It brings spray liquid past a small motor into a spinning disc. Heights are from the motor housing's underside; distances from the disc's axis.
- Supply: an 8 mm hose, crimped on with a ferrule 10 across and 14 long. It comes down a rod of 15 bore, ending at height 46, which also holds a 3.5 motor lead.
- Below the rod the space widens, to 20 radius at height 36.
- The motor is 28 across, from height 3 to 28, with its top edge chamfered by 3, in a housing of 42 bore. The floor is 3 thick, and its hole is placed to suit.
- The disc starts 2 below the housing. Its opening is 46 across, with a 10 mm hub in the middle; its floor is 22 below.
- Flow: 5 L/min at 1 bar, of farm chemicals.
- It must not touch the disc, which turns at up to 10,000 rpm.
- 800 a year.

Motor and housing leave a ring 7 wide, so a 6 mm tube fits with 0.5 on each side, centred at 17.5. With a 0.5 wall the bore is 5, and 5 L/min runs through it at 4.2 m/s, which is acceptable over 83 mm of length. A plastic tube of that size would need a thicker wall and lose bore. 316 stainless also resists the chemicals.

In the rod the tube sits 2 off the axis. The ferrule then stays within the 15 bore and leaves room beside it for the motor lead. The top end is at height 68, so the ferrule can sit on the straight part.

Two 45 degree bends of 12 radius carry the tube out to 17.5, past the chamfer on the motor's top. Between them 12 mm stays straight.

The lower end goes 10 below the housing: 8 into the disc's opening and 12 above its floor. It stays 2.5 inside the opening's edge.

The part in FreeCAD (millimetres):

```python
"""Feed tube. z = 0 lies 296 above the motor housing's underside; the disc's axis is x = y = 0."""

import math
import FreeCAD as App
import Part
from FreeCAD import Vector

HOSE_OFF = -2
FEED_D, FEED_WALL, FEED_R, FEED_BEND_R, FEED_BEND, FEED_TOP, FEED_KINK, FEED_END = 6, 0.5, 17.5, 12, 45, -228, -252, -306


def tan(angle):
    return math.tan(math.radians(angle))


FEED_PATH = [Vector(HOSE_OFF, 0, FEED_TOP), Vector(HOSE_OFF, 0, FEED_KINK), Vector(-FEED_R, 0, FEED_KINK - (FEED_R + HOSE_OFF) / tan(FEED_BEND)), Vector(-FEED_R, 0, FEED_END)]
points = FEED_PATH
radius = FEED_BEND_R
d = FEED_D
wall = FEED_WALL

edges = []
start = points[0]
for before, corner, after in zip(points, points[1:], points[2:]):
    u = (before - corner).normalize()
    v = (after - corner).normalize()
    half = u.getAngle(v) / 2
    setback = radius / math.tan(half)
    arc_start = corner + u * setback
    arc_mid = corner + (u + v).normalize() * (radius / math.sin(half) - radius)
    arc_end = corner + v * setback
    edges.append(Part.LineSegment(start, arc_start).toShape())
    edges.append(Part.Arc(arc_start, arc_mid, arc_end).toShape())
    start = arc_end
edges.append(Part.LineSegment(start, points[-1]).toShape())
path = Part.Wire(edges)


def rod(r):
    profile = Part.Wire([Part.Circle(points[0], points[1] - points[0], r).toShape()])
    return path.makePipeShell([profile], True, False)


result = rod(d / 2).cut(rod(d / 2 - wall))
Part.show(result)
```
